Two parts of a rope grab turn on this pin: a hardened cam, 14.2 mm long with a 10 mm bore, and a swinging front plate, 4.5 mm thick with a 10 mm bore. The pin is fixed in a 3.5 mm aluminium back plate through an 8 mm hole, and the front plate's inner face lies 14.5 mm above the back plate's. In a fall the cam's jaw pushes sideways on the pin with about 13.2 kN, shared by both plates, and its other arm adds to that; the pin may then bend but must not break. The front plate must swing by hand without rocking much, since its far end has to find a catch, and it must never lift off. Rain and grit reach everything, and 10,000 are made a year.

Bending decides the diameter. The plates' mid-planes are 18.5 mm apart and the cam loads 14.2 mm of that, so the moment is 13.2 x (18.5 / 4 - 14.2 / 8) = 37.6 Nm. A 9.88 mm shank sees 397 MPa from the jaw alone. I turn it from drawn stainless 304 bar with a proof stress of 400 MPa. The other arm's push may then bend it, which the brief allows, and the bores leave no room for a thicker pin.

The shank has two diameters: 9.88 mm in the cam for free turning, and 9.95 mm in the front plate, where a close fit limits rocking. A flat head, 13 mm across and 2 mm thick, keeps the plate on with 0.2 mm of play.

At the other end the shank's shoulder stands on the back plate, so riveting cannot pinch the moving parts. The 8 mm tail is set into an 11 mm head, 1.2 mm high. No thread can shake loose.

The part in FreeCAD (millimetres):

```python
"""Centre pin."""

import FreeCAD as App
import Part
from FreeCAD import Vector

RIVET_H, BACK_T, FRONT_T = 1.2, 3.5, 4.5
ROOM = 14.5  # between the plates, for EN 1891 rope of up to 13 mm
PLAY = 0.2
HARD_FIT = 0.12
BACK_Z, FACE_Z = RIVET_H, RIVET_H + BACK_T
FRONT_Z = FACE_Z + ROOM
HEAD_Z = FRONT_Z + FRONT_T + PLAY
CAM_BORE = 10
HEAD_D = 13
HEAD_T = 2
FRONT_FIT = 0.05  # so close that the front plate can't rock far enough for its far end to miss the catch
MAIN_RIVET = (8, 11)
RIVET_BEVEL = 0.4  # edge of the set head
CENTRE_PIN = (MAIN_RIVET, [(CAM_BORE - HARD_FIT, FACE_Z), (CAM_BORE - FRONT_FIT, FRONT_Z), (HEAD_D, HEAD_Z)], HEAD_Z + HEAD_T, 0.3)


def pin(rivet, steps, top, bevel):
    """A stepped pin whose tail is riveted behind the back plate."""
    r, head_r = rivet[0] / 2, rivet[1] / 2
    points = [(0, 0), (head_r - RIVET_BEVEL, 0), (head_r, RIVET_BEVEL), (head_r, BACK_Z), (r, BACK_Z)]
    for d, z in steps:
        points += [(r, z), (d / 2, z)]
        r = d / 2
    points += [(r, top - bevel), (r - bevel, top), (0, top), (0, 0)]
    profile = Part.Face(Part.makePolygon([Vector(x, 0, z) for x, z in points]))
    return profile.revolve(Vector(0, 0, 0), Vector(0, 0, 1), 360)


result = pin(*CENTRE_PIN)
Part.show(result)
```
